- A bar that runs across an instrument's case, joins the two side plates and carries one edge of a front or rear panel.
- The side plates' inner faces are 250 mm apart; they are drilled to suit the bar.
- Panel: 2 mm sheet against the bar's face, with M3 clearance holes at 0 and ±120 mm from the middle, 5 mm from the panel's edge. The bar ends level with that edge.
- In one of its three places a 2.5 mm sponge cord runs along the bar's upper edge, behind the panel. It needs a space 2 mm back from the panel's plane and 1.7 mm below the bar's top.
- Worst load: the machine lifted by one edge, 35 N at mid-span.
- Indoors, dry, inside the case.
- 300 a year.

Three places, one with a seal, could mean two parts. I cut the 2 × 1.7 mm rebate for the cord in all of them and keep one part, because the rebate does no harm where it stays empty.

The bar is 10 mm high, which puts the panel's screws on its centreline, and 15 mm deep. Lifted at mid-span it sees 35 × 250 / 4 = 2,190 N·mm, about 10 MPa in this section, so 6063-T6 flat bar is ample. It is sawn, faced to 250 mm and tapped.

The depth comes from the screws. The panel's outer holes lie only 5 mm from the bar's ends and go 8 mm deep. The end holes, 9 mm deep, would run into them on the same line. I put the end holes 11 mm behind the panel face, which leaves 1.5 mm of metal between the two and 4 mm from hole centre to the back.

CAD program (CadQuery, mm):

```python
"""Cross rail. The origin is the middle of the face that takes the panel; y points up, and z at the panel."""

import cadquery as cq

SIDES = (-1, 1)
CASE_W = 258
SIDE_T = 4
INNER_W = CASE_W - 2 * SIDE_T
PANEL_SCREW_X = (-120, 0, 120)
RAIL, CROSS_DEPTH, CROSS_END = 10, 15, 11  # bar sections, and the end screws from the panel
PANEL_THREAD = 8
END_THREAD = 9
REBATE_W = 2
REBATE_DEPTH = 1.7

rail = (
    cq.Workplane("XY")
    .box(INNER_W, RAIL, CROSS_DEPTH, centered=(True, True, False))
    .translate((0, 0, -CROSS_DEPTH))
)

# takes the sponge cord; it stays empty in two of the bar's three places
rebate = cq.Workplane("XY", origin=(0, RAIL / 2, 0)).box(INNER_W, 2 * REBATE_DEPTH, 2 * REBATE_W)
rail = rail.cut(rebate)

panel_holes = (
    cq.Workplane("XY")
    .pushPoints([(x, 0) for x in PANEL_SCREW_X])
    .circle(3 / 2)
    .extrude(-PANEL_THREAD)
)
rail = rail.cut(panel_holes)

for s in SIDES:
    end_hole = (
        cq.Workplane("YZ", origin=(s * INNER_W / 2, 0, -CROSS_END))
        .circle(3 / 2)
        .extrude(-s * END_THREAD)
    )
    rail = rail.cut(end_hole)

result = rail
```
